Design the wheel that stirs a laboratory oven. It must draw air in along its axis from the front and throw it outward across a ring-shaped heater, in air at up to 350 °C beside a coil at up to 600 °C.

- It joins the flat rear end of a steel hub, 16 mm in diameter, and a 6 mm motor shaft passes through it into that hub. Take that end face as the datum.
- The oven's back sheet is 10 mm behind the datum. A perforated plate is 41 mm in front.
- The heater's ceramic legs leave a free circle of 139 mm diameter round the axis.
- The drive is a 30 W motor.
- Volume is 1,500 a year.

A radial wheel suits an air path that goes in at the centre and out at the rim. I make it from one piece of 1 mm stainless 304, cut flat as a six-armed star, with a paddle folded up from each arm. There are no joints between blade and disc to crack with heating and cooling.

Each paddle is 24 mm long and 20 mm high and stands between 36 and 60 mm from the axis. That leaves the middle open as the eye. The arms are 16 mm wide and run into a 48 mm disc, which gives the hub a flat seat to be welded to.

The arm corners sweep a circle of 124 mm, so about 7 mm stays free to the heater's legs. Behind, 9 mm remains to the back sheet. The 6.2 mm centre hole clears the shaft and leaves centring to the hub's own bore.

CAD program (FreeCAD, mm):

```python
"""Fan. z = 0 is the disc's rear face and +z points to the front; the hub's end face, the datum, lies at z = 1."""

import math

import FreeCAD as App
import Part
from FreeCAD import Vector

Y = Vector(0, 1, 0)
Z = Vector(0, 0, 1)
T = 1
FAN_R = 60


def flange(corner, out, up, width, leg, t=T):
    """A right-angle bend of radius t and its leg. corner: the middle of the outer edge, as if it were sharp."""
    side = out.cross(up)
    start = corner - side * (width / 2)
    s = math.sqrt(0.5)

    def point(x, y):
        return start + out * x + up * y

    section = Part.Wire([
        Part.Arc(point(-2 * t, 0), point(-2 * t + 2 * t * s, 2 * t - 2 * t * s), point(0, 2 * t)).toShape(),
        Part.LineSegment(point(0, 2 * t), point(0, leg)).toShape(),
        Part.LineSegment(point(0, leg), point(-t, leg)).toShape(),
        Part.LineSegment(point(-t, leg), point(-t, 2 * t)).toShape(),
        Part.Arc(point(-t, 2 * t), point(-2 * t + t * s, 2 * t - t * s), point(-2 * t, t)).toShape(),
        Part.LineSegment(point(-2 * t, t), point(-2 * t, 0)).toShape(),
    ])
    return Part.Face(section).extrude(side * width)


arm = Part.makeBox(FAN_R, 16, T, Vector(0, -16, 0))
arm = arm.fuse(flange(Vector(FAN_R - 12, 2, 0), Y, Z, 24, 20)).removeSplitter()

part = Part.makeCylinder(48 / 2, T)
part = part.multiFuse([arm.rotated(Vector(0, 0, 0), Z, i * 60) for i in range(6)])
part = part.cut(Part.makeCylinder(6.2 / 2, T))

result = part.removeSplitter()
Part.show(result)
```
